A 420 kg palletizing robot stands on this plate, which spreads its load into a concrete floor and lets the robot come back to the same place after a move. Measured from the plate's centre, the robot's foot brings eight M16 screws at (±197, ±140) and (±150, ±156) mm and drops over two 12 mm dowels at (200, 100) and (-200, -100), which are pressed 18 mm deep into the plate; the screws reach 19.5 mm below the foot. The floor takes M20 anchors. When both arm drives brake at their peak, the foot tips with 7.8 kN m. Fork tines pass 32 mm above the plate's top, 189 to 319 mm to either side of the centre. The site allows 750 x 750 mm, and 200 plates are needed a year.

The foot's screws need thread, so thickness comes first: 20 mm of S235 takes all 19.5 mm of the M16, 1.2 diameters, without nuts underneath. The outline is cut from plate, then drilled and tapped.

A 630 mm square puts the four 22 mm anchor holes at ±270 mm, clear of the foot and easy to reach with a drill. Tipping toward a side then pulls 7.8 / 0.54 = 14.4 kN on two anchors. They sit 73 mm outside the outer screws one way and 114 mm the other, so the plate bends with up to 1.64 kN m; over about 600 mm of net width that is 41 MPa. The robot turns about its waist, and tipping toward a corner is worse: one anchor takes up to 7.8 / 0.764 = 10.2 kN, 144 mm beyond the nearest screw, and 1.47 kN m over about 400 mm of net width across the corner makes 55 MPa. S235 of this thickness yields at 225 MPa, so 20 mm is enough.

The anchors lie under the tines' path, so nut and stud must stay below 32 mm. The two dowel holes are plain 12 mm bores; the foot has to give way for any error in their distance.

CAD program (CadQuery, mm):

```python
"""Floor plate."""

import cadquery as cq

DOWEL = 12
FLOOR, FLOOR_T = 630, 20
ANCHORS, ANCHOR_D = [(x, y) for x in (-270, 270) for y in (-270, 270)], 22
FOOT_BOLTS = [(i * x, j * y) for x, y in ((197, 140), (150, 156)) for i in (-1, 1) for j in (-1, 1)]
FOOT_DOWELS = [(200, 100), (-200, -100)]  # the foot has a hole for the first and a slot for the second

plate = (
    cq.Workplane("XY")
    .rect(FLOOR, FLOOR)
    .extrude(FLOOR_T)
    .edges("|Z")
    .fillet(5)
)
holes = (
    cq.Workplane("XY")
    .pushPoints(ANCHORS)
    .circle(ANCHOR_D / 2)
    .pushPoints(FOOT_BOLTS)
    .circle(16 / 2)
    .pushPoints(FOOT_DOWELS)
    .circle(DOWEL / 2)
    .extrude(FLOOR_T)
)

result = plate.cut(holes)
```
